- The beam of one scissor arm in a lift table; 240 a year.
- Datum: the middle pivot, on the arm's centre line.
- Pivot bosses, all with their axes across the arm: 45 mm outside diameter at the middle, 65 mm at 465 mm to each side.
- Cross tubes of 45 mm diameter join the arm to its twin, against its inner side, at -90 and +250 mm or at -250 mm.
- The neighbouring arm's centre plane is 70 mm away, and EN 1570-1 asks for 30 mm between the two.
- Bending at the middle pivot: 730 N m in the plane of swing. Thrust along the arm: 8.7 kN.
- Swings between 20 and 51 degrees, slowly, indoors.

The 30 mm gap leaves each arm 40 mm of width, so strength has to come from height. A stock 60 x 40 x 4 tube in S355 stands with its 60 upright.

The weak place is the 45.2 mm hole for the middle boss. Its net section modulus is about 8,700 mm³, so 730 N m gives 84 MPa; the thrust on the remaining area adds 25. That is 109 MPa against a yield of 355, with the boss ignored. A 50 mm high tube would keep only 2.4 mm beside the hole, less than its own wall.

The tube is sawn to 898 mm. Each end is milled to a saddle of 32.6 mm radius about the end pivot, so the 65 mm boss nests in it and its seam follows the curve. The flat sides stay plain where the cross tubes land.

CAD program (OpenSCAD, mm):

```openscad
// Arm tube. Along z, with the pins along x.

$fn = 96;

ARM = 930;
ARM_TUBE = [40, 60, 4];  // width, height, wall
END_BOSS_D = 65;
MID_BOSS_D = 45;
SIDES = [-1, 1];
FAR = 2000;  // longer than any piece

// Hole along x, through both walls, at height z.
module hole(z, d) {
    translate([0, 0, z])
        rotate([0, 90, 0])
            cylinder(d = d, h = FAR, center = true);
}

module rounded_rectangle(w, h, r) {
    offset(r = r)
        square([w - 2 * r, h - 2 * r], center = true);
}

// Hollow section along z, about the origin.
module box_tube(w, h, wall, length) {
    linear_extrude(height = length, center = true)
        difference() {
            rounded_rectangle(w, h, 1.5 * wall);
            rounded_rectangle(w - 2 * wall, h - 2 * wall, 0.5 * wall);
        }
}

difference() {
    box_tube(ARM_TUBE[0], ARM_TUBE[1], ARM_TUBE[2], ARM - 32);
    for (s = SIDES)
        hole(s * ARM / 2, END_BOSS_D + 0.2);
    hole(0, MID_BOSS_D + 0.2);
}
```
